This housing holds the motor end of a pan or tilt module on a mine robot's head; the datum is the spindle axis on the face where it meets the gear case, which is 70 × 48 mm with 6 mm corners, centred at x = −11. The gear case has M4 threads at x = −40.5 and 18.5, y = ±18.5, and holes for 3 mm dowels at x = −18, y = ±20; a 24 × 5 mm bearing sits on the spindle axis, and a 26 mm gearmotor with a 12 mm pilot and M3 threads at ±9.5 stands at x = −27, reaching 46 mm behind its seat. An encoder and slip ring on two M3 screws at y = ±16 reach 39 mm behind theirs, a cable socket in the end cover comes 5 mm into the case, and the gears push with up to 240 N. It must keep out water, and we build 20 a year.

Gear mesh decides the layout: bearing seat, motor pilot and dowel holes must keep their distances. I therefore put them all in one 7 mm end wall and cut them in one set-up. The bearing seat is 5.2 mm deep, which lets this bearing float by 0.2 mm.

The case is 58 mm long. Behind the wall that leaves 51 mm: the motor has 5 mm to spare, and slip ring and socket have 7 mm between them.

The room is two overlapping bores of 41 and 30 mm, so a plain end mill makes it from the open end. Between this room and the outside the wall is at least 3.5 mm.

Four 4.5 mm holes run the full length, drilled half from each end, so that long M4 screws clamp cover, case and gear case together. Both end faces are flat for flange sealant. Milling 6061 from block suits 20 a year and needs no tooling.

The model, in CadQuery:

```python
"""Motor case."""

import math
import cadquery as cq

BOTH = (-1, 1)
LEAD_IN = 0.5  # chamfer at the mouth of bored and reamed holes
SEAT = 0.01
END_PLAY = 0.2
MODULE = 1
PINION_TEETH = 18
GEAR_TEETH = 36
CENTRES = MODULE * (PINION_TEETH + GEAR_TEETH) / 2
POD_L = 70
POD_W = 48
POD_CORNER = 6
MOTOR_CASE_L = 58
POD_WALL = 7
POD_SCREWS, POD_DOWELS = [(x, 18.5 * j) for x in (-40.5, 18.5) for j in BOTH], [(-18, 20 * j) for j in BOTH]
ENCODER_SCREWS = [(0, 16 * j) for j in BOTH]
SMALL_BEARING_D = 24
SMALL_BEARING_W = 5
SERVO_BOSS = 12
SERVO_PCD = 19
CLEARANCE = {3: 3.4, 4: 4.5}
DRILL_POINT = 140

POD_AT = ((POD_W - POD_L) / 2, 0)
SERVO_SCREWS = [(-CENTRES, j * SERVO_PCD / 2) for j in BOTH]

length = MOTOR_CASE_L
wall = POD_WALL

# motor and servo cavity, open at the bottom
cavity = (
    cq.Workplane("XY", origin=(0, 0, -length))
    .circle(20.5)
    .extrude(length - wall)
    .pushPoints([(-CENTRES, 0)])
    .circle(15)
    .extrude(length - wall)
)

case = (
    cq.Workplane("XY")
    .box(POD_L, POD_W, length, centered=(True, True, False))
    .edges("|Z")
    .fillet(POD_CORNER)
    .translate((*POD_AT, -length))
    .cut(cavity)
)

# bearing seat and servo boss, with their lead-in
case = (
    case.pushPoints([(0, 0)])
    .circle(SMALL_BEARING_D / 2)
    .cutBlind(-(SMALL_BEARING_W + END_PLAY))
    .pushPoints([(-CENTRES, 0)])
    .circle(SERVO_BOSS / 2)
    .cutBlind(-wall)
    .edges(cq.selectors.BoxSelector((-CENTRES - 1, -1, -1), (1, 1, 1)))
    .chamfer(LEAD_IN)
)

# holes through the end wall
case = (
    case.pushPoints([(0, 0)])
    .circle(22 / 2)
    .cutBlind(-wall)
    .pushPoints(SERVO_SCREWS)
    .circle(CLEARANCE[3] / 2)
    .cutBlind(-wall)
    .pushPoints(ENCODER_SCREWS)
    .circle(3 / 2)
    .cutBlind(-wall)
)

# reamed dowel holes
r = (3 - 2 * SEAT) / 2
core = 2.8 / 2
depth = 5
tip = core / math.tan(math.radians(DRILL_POINT / 2))
dowel = (
    cq.Workplane("XZ")
    .polyline([
        (0, 0),
        (r + LEAD_IN, 0),
        (r, -LEAD_IN),
        (r, -depth),
        (core, -depth),
        (core, -depth - 1),
        (0, -depth - 1 - tip),
    ])
    .close()
    .revolve(360, (0, 0), (0, 1))
)
for x, y in POD_DOWELS:
    case = case.cut(dowel.translate((x, y, 0)))

# pod screws, drilled half way from each end
for z in (-length / 2, -length):
    screws = (
        cq.Workplane("XY", origin=(0, 0, z))
        .pushPoints(POD_SCREWS)
        .circle(CLEARANCE[4] / 2)
        .extrude(length / 2)
    )
    case = case.cut(screws, clean=False)

result = case
```
